Two of these hold the ends of a hardened Ø2.5 gear pin in a servo's aluminium case, 20,000 a year in all. Each goes into a Ø4.0 hole, through a web 1.6 mm thick at one end of the pin and 2.1 mm deep at the other, and reaches no more than 0.35 mm out of it, where the end face of a steel gear turning at up to 5,000 rpm may rub. At stall the pin presses sideways with about 600 N; it is pushed in by hand, yet may hardly rock, since its play adds to the servo's backlash.

A hard pin and a turning gear face both bear on this part, and aluminium would wear under the gear. Phosphor bronze takes both, greased. Bore and outside are turned and reamed in one chucking, so they run true to each other.

The sleeve is 1.6 mm long, the full thickness of the thinner web, and 4.03 mm across for a 0.03 mm press. A Ø5 flange, 0.3 mm high, sets the depth and gives the gear its thrust face.

The bore is 2.52 mm as made. Pressing the bush in closes about half of the 0.02 mm play, which leaves the pin a hand fit that barely rocks. Over 1.75 mm of full bore, 600 N gives 600 / (2.5 × 1.75) = 137 MPa, acceptable for a pin that stands still. The sleeve's end has a 0.2 mm lead-in outside and a 0.15 mm countersink in the bore.

The model, in build123d:

```python
"""Centre bush."""

from build123d import *

LEAD_IN = 0.2
CENTRE_PIN_D = 2.5
BUSH_PLAY = 0.02
PRESS = 0.03
GEAR_EDGE = 0.15
BUSH_D = 4.0
BUSH_L = 1.6
BUSH_FLANGE_D = 5.0
CENTRE_FLANGE_H = 0.3
CENTRE_BUSH_SIZES = (CENTRE_PIN_D + BUSH_PLAY, CENTRE_FLANGE_H)


def half_section(*points):
    """A turned outline from (diameter, z) points, to revolve about z."""
    with BuildSketch(Plane.XZ) as section:
        Polygon(*[(d / 2, z) for d, z in points], align=None)
    return section.sketch


def bush_outline(flange):
    """(diameter, z) from the sleeve's end to the flange's face; z = 0 is the sleeve's end."""
    seat = BUSH_D + PRESS
    return [(seat - 2 * LEAD_IN, 0), (seat, LEAD_IN), (seat, BUSH_L), (BUSH_FLANGE_D, BUSH_L), (BUSH_FLANGE_D, BUSH_L + flange)]


def flanged_bush(bore, flange):
    """Pressing it in takes up half of the pin's play."""
    with BuildPart() as bush:
        revolve(half_section((0, 0), *bush_outline(flange), (0, BUSH_L + flange)), Axis.Z)
        with Locations(Rot(X=180)):
            CounterSinkHole(bore / 2, bore / 2 + GEAR_EDGE, BUSH_L + flange, 90)
    return bush.part


result = flanged_bush(*CENTRE_BUSH_SIZES)
```
